- Closes the rear of a machine's control housing to the right of its mast, and lets out warm air from motor drivers and a lift motor.
- Datum: x rearward from the drive axle, y right from the middle, z up from the floor (mm).
- The housing is a 2 mm steel shell. Its inner outline, as (y, z), runs from (378, 236) to (361, 559) and on to (261, 628). Its folds have an inside radius of 4.
- The shell's side ends at x = 135. Its roof ends at x = 82, and a slope joins (x 82, z 630) to (x 135, z 580).
- The mast's side is at y = 95; it is painted and must not be touched.
- The lift gearbox behind reaches x = 98.
- The motor drivers stand from z = 270 to 380, the lift motor with its brake from z = 422 to 584.
- Load: a person's hand or knee. No finger may get through.
- Indoors, dry. 300 a year.

One folded sheet can cover both the upright face and the slope, so there is no seam at the knee where people lean. I use 2 mm DC01, the shell's own thickness, which suits a light weld all along the joint. It is laser-cut and has a single fold of 48° at z = 579.

The edges follow the shell's inner outline with 0.1 to 0.4 mm to spare, close enough to weld without filling, except under the shell's shoulder. There the upright face stands 0.9 mm off for 39 mm, so that its corner clears the rounded inside of the shell's fold, and this stretch is welded with filler rod. Toward the mast the panel stops at y = 97, leaving 2 mm.

For air there are two rows of seven level slots, 6 mm wide and 126 mm long, 16 mm apart: one from z = 290 to 386, the other from z = 460 to 556. Together they open about 105 cm², and they are too narrow for a finger. They come with the laser cut, so no separate grille is needed. The lower row alone would lie too low: the lift motor stands wholly above it, and its warm air would gather in the 239 mm between that row and the roof. The upper row lets this air out while the lower one lets cool air in. It leaves 69 mm under the roof, because one more slot would come within 3 mm of the fold. Powder coating follows welding.

The model, in FreeCAD:

```python
"""Right back."""

import math
import FreeCAD as App
import Part
from FreeCAD import Vector

RIGHT = Vector(0, 1, 0)


def sin(angle):
    return math.sin(math.radians(angle))


def cos(angle):
    return math.cos(math.radians(angle))


def tan(angle):
    return math.tan(math.radians(angle))


def polar(radius, angle, centre=(0, 0)):
    return centre[0] + radius * cos(angle), centre[1] + radius * sin(angle)


HALF = 380  # half the body's width
REAR_X = 135
COVER_T = 2
BODY_Z, TOP_Z, TOP_HALF = 236, 630, 262
DRAFT, FALL, BEVEL = 3, 14, 34  # lean of the sides, fall of the hood's top, slope of its shoulders
SLOPE = math.degrees(math.atan(tan(BEVEL) / cos(FALL)))
SHOULDER_Z = (TOP_Z - (HALF - TOP_HALF + BODY_Z * tan(DRAFT)) * tan(SLOPE)) / (1 - tan(DRAFT) * tan(SLOPE))
CHAMFER_X, CHAMFER_Z = 82, 580
MAST_HALF = 95


def outline(*points):
    return Part.Face(Part.makePolygon([*points, points[0]]))


def slot(a, b, width):
    """Level slot in a plane across X, between the centres a and b of its round ends."""
    r = Vector(0, 0, width / 2)
    return Part.Face(Part.Wire([
        Part.LineSegment(a - r, b - r).toShape(),
        Part.Arc(b - r, b + RIGHT * (width / 2), b + r).toShape(),
        Part.LineSegment(b + r, a + r).toShape(),
        Part.Arc(a + r, a - RIGHT * (width / 2), a - r).toShape(),
    ]))


def folded(foot, knee, head, t, y):
    """Section at y of a sheet folded once, through the corners of its middle line; the inside radius is one thickness."""
    radius = 1.5 * t
    turn = math.degrees(math.atan2(knee[0] - head[0], head[1] - knee[1]))
    centre = (knee[0] - radius, knee[1] - radius * tan(turn / 2))

    def at(point):
        return Vector(point[0], y, point[1])

    outer = [at(polar(radius + t / 2, a, centre)) for a in (0, turn / 2, turn)]
    inner = [at(polar(radius - t / 2, a, centre)) for a in (0, turn / 2, turn)]
    foot_out, foot_in = at((foot[0] + t / 2, foot[1])), at((foot[0] - t / 2, foot[1]))
    head_out, head_in = at(polar(t / 2, turn, head)), at(polar(-t / 2, turn, head))
    return Part.Face(Part.Wire([
        Part.LineSegment(foot_out, outer[0]).toShape(),
        Part.Arc(*outer).toShape(),
        Part.LineSegment(outer[2], head_out).toShape(),
        Part.LineSegment(head_out, head_in).toShape(),
        Part.LineSegment(head_in, inner[2]).toShape(),
        Part.Arc(*reversed(inner)).toShape(),
        Part.LineSegment(inner[0], foot_in).toShape(),
        Part.LineSegment(foot_in, foot_out).toShape(),
    ]))


def side_y(z):
    """Half the body's width at that height."""
    return HALF - (z - BODY_Z) * tan(DRAFT)


def housing_corners(inset):
    """Foot, shoulder and top edge of the rear housing's right side, so far inside its skin."""
    shoulder = (90 - DRAFT - SLOPE) / 2
    dy, dz = polar(inset / cos(shoulder), DRAFT + shoulder)
    return [(HALF - inset * cos(DRAFT), BODY_Z - inset * sin(DRAFT)), (side_y(SHOULDER_Z) - dy, SHOULDER_Z - dz), (TOP_HALF - inset * tan(SLOPE / 2), TOP_Z - inset)]


def edge(z):
    return shoulder[0] - (z - shoulder[1]) / tan(SLOPE)


t, (foot, shoulder, top) = COVER_T, housing_corners(COVER_T + 0.1)
x, knee, head = REAR_X - t / 2, CHAMFER_Z - 1, (CHAMFER_X - 1.5, top[1] - 0.75)
run = math.dist((x, knee), head)

panel = folded((x, BODY_Z), (x, knee), head, t, MAST_HALF + 2).extrude(RIGHT * HALF)

cuts = [outline(*(Vector(x - 8, y, z) for y, z in (foot, (shoulder[0], shoulder[1] - 1), (edge(knee + 2), knee + 1), (edge(knee + 2), knee + 9), (600, knee + 9), (600, foot[1]))))]
for z in (*range(290, 390, 16), *range(460, 560, 16)):  # vents: cool air in below, warm air out above
    cuts.append(slot(Vector(x - 8, 170, z), Vector(x - 8, 290, z), 6))
for face in cuts:
    panel = panel.cut(face.extrude(Vector(16, 0, 0)))

lean = Vector(head[0] - x, 0, head[1] - knee).normalize()
normal = RIGHT.cross(lean)
start = Vector(x, 0, knee) - normal * 3
upper = outline(*(start + RIGHT * y + lean * v for y, v in ((edge(knee + 2), 0), (edge(knee + 2), 1.8), (top[0] - 0.5, run), (top[0], run + 5), (600, run + 5), (600, 0))))
panel = panel.cut(upper.extrude(normal * 6))

result = panel.removeSplitter()
Part.show(result)
```
